- Top of an outer shank: turns on the knee pin and passes its fold to two rods.
- Datum: knee axis x, outboard positive; front -y; z up.
- Shank bar: 1 mm angle, inner faces x = -6.5, y = -5.5; side holes at y = 1.5, z = -13 and -23.
- Pin 3.95 mm, x = 0 to 9.6, with a 6 mm washer on its end. Two bushes, 6.04 x 4 mm each, fill x = 0.15 to 8.15.
- Below z = 7 the upper half turns inside x = -0.25, but for its stop tooth. That reaches x = 5, stays 5.5 mm from the axis, and pushes with 120 N on a plane rising forward at 35 degrees, 2.3 mm above the axis, measured square to the plane.
- Fold must end at 75 degrees; from z = 7 up the thigh spans x = -5.5 to 6.5, and its back is at y = 5.5.
- Rod pins 18 mm before and behind the axis, rear 5 degrees low; journals x = 9.35 to 14.15, 44 N each.
- Thigh screw heads reach x = 8.5.
- 40 a year.

Knee block, lever and fold stop are one ABS print, so no joint between them can slip. The stop, bush seat and pin holes are finished by cutter.

The lever is 4.5 mm thick, from x = 9.5 to 14. That leaves 0.15 mm of play at each end of the rod pins and passes the thigh's screw heads by 1 mm. It is 13 mm wide, with 4.5 mm of plastic round each 4 mm hole.

Both bushes sit in one 6 mm seat. Play of 0.05 mm over 8 mm limits cocking to 0.4 degrees. A 1.3 mm web beyond them faces the pin's washer, sunk in a 6.5 mm recess, which keeps the shank on.

A notch takes the tooth and leaves a horn in front as the stop. Behind the lever a web meets the thigh's back at 75 degrees, up to 13 mm above the axis; that arm is longer than the straight stop's.

An 11 mm stem fills the bar's corner, with 3.4 mm holes for through screws and nuts.

The part in CadQuery (millimetres):

```python
"""Left lever knee. The lower knee of an outer leg, with the cross lever that the rods are pinned to and the web that ends its fold."""

from math import cos, hypot, radians, sin, sqrt
import cadquery as cq

SHANK_IN = 1  # the outer shanks run inboard of their thighs, so that their bars pass the upper knees
BLOCK = 11  # square section of tangs, knees and feet
HALF = BLOCK / 2
CORNER = 2  # the blocks' edge that lies in the bend of a bar
LEAD = 0.3  # lead-in chamfers
END_PLAY = 0.15  # at a thrust face of a knee or a rod pin, set by the turned length of the pin
SHEET = 1
PITCH = 10
GAUGE = 8
SHANK_HOLES = 6
SHANK_FIRST = 13
FACE = HALF + SHEET  # outside of a flange, from the leg's centre line
ROW = GAUGE - FACE  # a row of holes, off the centre line
SHANK_Z = [-SHANK_FIRST - k * PITCH for k in range(SHANK_HOLES)]
TANG_END = 4.8  # a tang, past its last hole
M3_CLEAR = 3.4
LAP_GAP = 0.5  # between the two tongues, and wherever else one half of a knee passes the other
TONGUE = 6.5  # the lower tongue's top above the knee axis, and its shoulder below
TONGUE_R = HALF - LAP_GAP
BUSH_D, BUSH_L = 6, 4  # one in an inner knee, which its twin keeps square; two in a row in an outer knee
OUTER_BUSH_END = END_PLAY + 2 * BUSH_L
KNEE_WEB_D, KNEE_WEB_T = 4.3, 1.3  # of an outer knee, between its bushes and the washer that keeps it on
KEEPER_D, KEEPER_X = 6.5, OUTER_BUSH_END + KNEE_WEB_T  # the recess for that washer, and its floor
STOP_ANGLE, STOP_OFF = 35, 2.3  # the stop's plane slants toward the knee axis, which lengthens its arm, and passes so far above it
TOOTH_X = 5
NOTCH_R, NOTCH_END = 1, -1  # the room for the tooth, round the lower tongue: its corners, and its end just below the knee axis
CRANK = 18  # from the hip or knee axis to a rod pin
SKEW = -5  # rockers and levers lie rear end down when the knee is straight
LINK_X = 14  # outer face of rocker and lever, from the leg's centre line
LEVER_W, LEVER_T, LEVER_EDGE = 13, 4.5, 1
ROD_PIN_D = 4
OUTER_FOLD, WEB_REACH = 75, 13  # a web behind the lever meets the thigh this far above the knee: past the fold of walking, short of the rods' dead centre


def turned(y, z, angle):
    """A point of a leg's plane after the leg has swung back by angle."""
    return y * cos(radians(angle)) - z * sin(radians(angle)), y * sin(radians(angle)) + z * cos(radians(angle))


def on_stop(arm):
    """The point so far along the plane of a knee's stop, about the knee axis."""
    return turned(-arm, STOP_OFF, -STOP_ANGLE)


def across(x, way=1):
    """The plane across the knee axis at x, facing +x or -x; on the first, a sketch's axes are y and z."""
    return cq.Workplane(cq.Plane(origin=(x, 0, 0), xDir=(0, way, 0), normal=(way, 0, 0)))


def tang(top, bottom, x=0):
    """The square stem that lies in the corner of a bar, whose side flange is toward -x."""
    return (
        cq.Workplane("XY", origin=(x, 0, bottom))
        .rect(BLOCK, BLOCK)
        .extrude(top - bottom)
        .edges("<X and <Y")
        .fillet(CORNER)
    )


def stop_notch():
    """The room for the tooth in a lower tongue: it leaves the horn in front and a cheek outboard, which hide it."""
    return (
        across(0)
        .moveTo(*on_stop(BLOCK))
        .lineTo(*on_stop(sqrt(TONGUE_R**2 - STOP_OFF**2)))
        .threePointArc(
            (TONGUE_R * cos(radians(45)), TONGUE_R * sin(radians(45))),
            (sqrt(TONGUE_R**2 - NOTCH_END**2), NOTCH_END),
        )
        .lineTo(BLOCK, NOTCH_END)
        .lineTo(BLOCK, BLOCK)
        .close()
        .extrude(TOOTH_X + LAP_GAP)
        .edges("|X")
        .sort(lambda e: hypot(e.Center().y, e.Center().z))[:2]
        .fillet(NOTCH_R)
    )


def lower_knee_block(x=0):
    """About the knee axis. Its tongue lies outboard: square in front to stop the knee at straight, round behind to let it fold."""
    inboard = cq.Workplane("XY", origin=(LAP_GAP / 2 - HALF, 0, -TONGUE)).box(
        BLOCK, 2 * BLOCK, 2 * BLOCK, centered=(True, True, False)
    )
    return tang(TONGUE, SHANK_Z[1] - TANG_END, x).edges(">Y and >Z").fillet(HALF).cut(inboard)


lever = (
    across(LINK_X - LEVER_T)
    .slot2D(2 * CRANK + LEVER_W, LEVER_W, SKEW)
    .extrude(LEVER_T)
    .faces("|X")
    .edges()
    .fillet(LEVER_EDGE)
)

boss = (
    across(HALF - SHANK_IN)
    .center(0, TONGUE - HALF)
    .rect(BLOCK, BLOCK)
    .extrude(LINK_X - LEVER_T + LEVER_EDGE - HALF + SHANK_IN)
    .edges(">Y and >Z")
    .fillet(HALF)
)

root, tip = (turned(HALF, z, -OUTER_FOLD) for z in (TONGUE, WEB_REACH))
web = (
    across(LAP_GAP / 2)
    .polyline([(HALF, TONGUE - HALF), (HALF, -TONGUE), (tip[0], -TONGUE), tip, root])
    .close()
    .extrude(LINK_X - LEVER_T - LAP_GAP / 2)
    .edges("|X and >Y")
    .fillet(LEVER_EDGE / 2)
)

knee = lever.union(boss).union(lower_knee_block(-SHANK_IN)).union(web).cut(stop_notch())

# bushes
knee = knee.copyWorkplane(across(LAP_GAP / 2, -1)).cskHole(
    BUSH_D, BUSH_D + 2 * LEAD, 90, OUTER_BUSH_END - LAP_GAP / 2
)

# washer recess and rod pins
knee = knee.copyWorkplane(across(LINK_X)).cboreHole(KNEE_WEB_D, KEEPER_D, LINK_X - KEEPER_X, LINK_X)
knee = (
    knee.copyWorkplane(across(LINK_X))
    .polarArray(CRANK, SKEW, 360, 2)
    .cskHole(ROD_PIN_D, ROD_PIN_D + 2 * LEAD, 90, LEVER_T)
)

# screws of the shank bar
knee = (
    knee.copyWorkplane(across(HALF - SHANK_IN))
    .pushPoints([(ROW, z) for z in SHANK_Z[:2]])
    .hole(M3_CLEAR, BLOCK)
)

result = knee
```
